The upper arm of our humanoid is a plain aluminium tube, 88 mm across. We want a raised pad on its inner and outer sides, to give the arm some shape and take the scuffs from door frames.

Take z along the arm, from the joint's gear seat toward the elbow. The fixed tube runs from -69 to 49; past 49 the arm turns. On the line where the pad sits there are two M3 threads, at z = -44 and -17, meant for 3.8 mm of screw and tapped 4.8 deep. At z = -30, 22 mm to one side of that line, sits a countersunk M3 screw, its head half a millimetre under the surface. At least 20 mm beside the tube is free.

No load but knocks; rain and dirt. One pad must fit both sides of both arms. That makes 160 a year.

A pad that tapers both ways and hugs a tube suits powder printing: PA12 takes knocks, and the curved underside needs no extra work. It is painted.

It runs from z -68.5 to 22, well short of the turning part. It starts 1.2 mm high at the shoulder end, reaches 7.5 at z = -52 and falls to 1.2 again at the elbow end, so a door frame slides over it from either end. The ramp at the shoulder end rises 6.3 mm in 16.5, which is 21°. A pad that started 5.5 mm high there would catch a frame that comes from the shoulder, as when the robot backs out of a door with its arms stretched forward. Both ends are equally narrow, because a flat top on a round tube stands highest at its corners: 1.9 mm here, but 3.4 if the shoulder end were 12 mm wider. At its widest it covers about 46 mm of the tube, and its flanks lean inward. It is symmetrical about its own middle, so the same piece, turned round the tube, fits both sides. Its edge half covers the countersunk screw without touching it; to reach that screw, take the pad off first.

The threads are meant for 3.8 mm of screw. With 2.2 mm of pad under the head, an M3 × 6 screw reaches exactly that, and the 1 mm of thread below it takes up a thin pad or a long screw. Its 3 mm head then ends 5.2 above the tube, below the surface, which is at least 6.1 high at both screws, so no head catches.

The part in CadQuery (millimetres):

```python
"""Fin 25."""

import math
import cadquery as cq

CLEAR = 3.4  # M3, ISO 273 medium
SPOT = 5.9  # counterbore
FIN_SCREWS = (-44, -17)
FIN_HIGH, FIN_SEAT = 7.5, 2.2

od = 88
rear, front = -69, 49.1  # the ends of the joint
wide = 0.27 * od


def section(z, half, high, corner=3):
    """The rim of the pad at a height, with its two outer corners rounded."""
    root, top, side = od / 2 - 14, od / 2 + high, half - 6
    slope = math.atan2(8, top - root)
    back = corner * math.tan((math.pi / 2 - slope) / 2)
    dx, dy = back * math.cos(slope), back * math.sin(slope)
    return (
        cq.Workplane("XY", origin=(0, 0, z))
        .moveTo(root, -half - 2)
        .lineTo(top - dx, -side - dy)
        .tangentArcPoint((top, -side + back), relative=False)
        .lineTo(top, side - back)
        .tangentArcPoint((top - dx, side + dy), relative=False)
        .lineTo(root, half + 2)
        .close()
        .val()
    )


def fin_body(rows):
    """A pad on the +x side of the tube, whose axis is z; rows are (z, half width, height)."""
    pad = cq.Workplane(obj=cq.Solid.makeLoft([section(*row) for row in rows], True))
    tube = cq.Workplane("XY", origin=(0, 0, rear - 1)).circle(od / 2).extrude(front - rear + 1)
    return (
        pad.cut(tube)
        .copyWorkplane(cq.Workplane("YZ", origin=(od / 2 + 26, 0, 0)))
        .pushPoints([(0, z) for z in FIN_SCREWS])
        .cboreHole(CLEAR, SPOT, 26 - FIN_SEAT, 27)
    )


# low and narrow at both ends, so that a door frame slides over it
result = fin_body([
    (rear + 0.5, wide - 8, 1.2),
    (rear + 17, wide, FIN_HIGH),
    (-12, wide - 1, FIN_HIGH - 1.5),
    (22, wide - 8, 1.2),
])
```
